A clear round pane covers an opening in the lid of a spin processor. The exhaust draws 100 m³/h of room air in under the pane, so it must stand 13 mm above the lid all round. Design the piece that holds this distance at each of eight screws.

Sizes from the pane's centre:
- opening in the lid: 264 diameter
- screws: M4, on a 282 circle, with heads of 7.6
- pane: 298 diameter, 6 thick

The screws pass through the pane and your piece into the PP lid. Keep the air's way as free as you can. Splashes of water and developer reach the gap. We need 160 a year.

The simplest answer is a round sleeve, 13 long, with the screw through it. Its 4.5 bore clears the M4 thread.

The outside is a compromise. Under 7.6 the screw's head would press on pane that has nothing beneath it, and could bend or crack it. At 9 the whole head is backed. Eight sleeves then block 72 mm of the 886 mm circle, about 8%. What remains is 814 × 13 = 10 600 mm², through which 100 m³/h flows at 2.6 m/s. The sleeve also stays 4.5 mm back from the opening and 3.5 mm inside the pane's rim.

PP stands the chemicals and matches the lid. I turn the sleeves from rod, drill and part them, and face the parted end in a collet, so that all eight are equally long and the pane lies flat.

CAD program (build123d, mm):

```python
"""Window spacer."""

from build123d import *

AIR_GAP = 13  # the exhaust draws room air in under the round window
CLEARANCE = {3: 3.4, 4: 4.5, 5: 5.5, 6: 6.6, 8: 9, 10: 11}
CUT = Mode.SUBTRACT
outside = 9
inside = CLEARANCE[4]
length = AIR_GAP

with BuildPart() as piece:
    with BuildSketch():
        Circle(outside / 2)
        Circle(inside / 2, mode=CUT)
    extrude(amount=length)

result = piece.part
```
